A cold plate rises through the plastic bed of a gel electrophoresis analyser, with a Peltier module below it, and drips of 5% acetic acid or bleach must not run down the gap between them. Design the seal for that gap: the plate is 79 x 57 mm with corners of 5 mm radius, and stands centred in a recess of 85 x 63 mm, radius 8 mm, 3.5 mm deep. A gel holder lies flat across the recess, so nothing may stand above its rim; the plate cycles between 20 and 65 °C, and 150 seals are needed a year.

Silicone stays elastic at 65 °C and stands dilute acid and bleach. The seal is a flat ring, laser-cut from 2.5 mm sheet, so it needs no mould.

The gap is 3 mm wide all round. The ring is 3.5 mm wide, 85.5 x 63.5 mm outside and 78.5 x 56.5 mm inside, so it is squeezed by 0.25 mm on each side, 14% in all. That presses it against plate and bed without a clamp or glue.

Silicone hardly changes its volume, so the squeezed ring grows in height to about 2.5 x 3.5 / 3 = 2.9 mm. That leaves about 0.6 mm below the rim at 20 °C. Sheet of 3.5 mm would swell to about 4.1 mm and lift the gel holder off its seat.

Sheet of 3 mm would lift it too: it would just fill the recess at 20 °C, but at 65 °C silicone takes up about 4% more volume, so the ring would stand about 0.1 mm above the rim, and about 0.5 mm if the sheet were 0.3 mm over size. Even 0.3 mm over size and hot, the ring of 2.5 mm sheet reaches only 2.8 x 3.5 / 3 x 1.04 = 3.4 mm.

CAD program (build123d, mm):

```python
"""Plate seal."""

from build123d import *

GEL_X = (16, 95)
SEAL = 3  # width of the gap
SEAL_T = 2.5  # the sheet; squeezed and hot, it stays below the recess's rim
SQUEEZE = 0.25
COLD_L = GEL_X[1] - GEL_X[0]
COLD_W = 57
CUT = Mode.SUBTRACT


def rect(x0, x1, y0, y1, r=0):
    return [(x0, y0, r), (x1, y0, r), (x1, y1, r), (x0, y1, r)]


def centred(length, width, r=0, x=0, y=0):
    return rect(x - length / 2, x + length / 2, y - width / 2, y + width / 2, r)


def pad(outline, z0, z1, plane=Plane.XY, mode=Mode.ADD):
    """Sketches an outline of corners (x, y) or (x, y, radius), and extrudes it from z0 to z1 above the plane."""
    with BuildSketch(plane.offset(z0)) as sketch:
        Polygon(*[p[:2] for p in outline], align=None)
        for x, y, r in [p for p in outline if p[2:] and p[2]]:
            fillet(sketch.vertices().sort_by_distance((x, y, 0))[0], r)
    extrude(sketch.sketch, z1 - z0, dir=plane.z_dir, mode=mode)


def cold_outline(grow=0, x=0):
    return centred(COLD_L + 2 * grow, COLD_W + 2 * grow, 5 + grow, x)


with BuildPart() as seal:
    pad(cold_outline(SEAL + SQUEEZE), 0, SEAL_T)
    pad(cold_outline(-SQUEEZE), 0, SEAL_T, mode=CUT)

result = seal.part
```
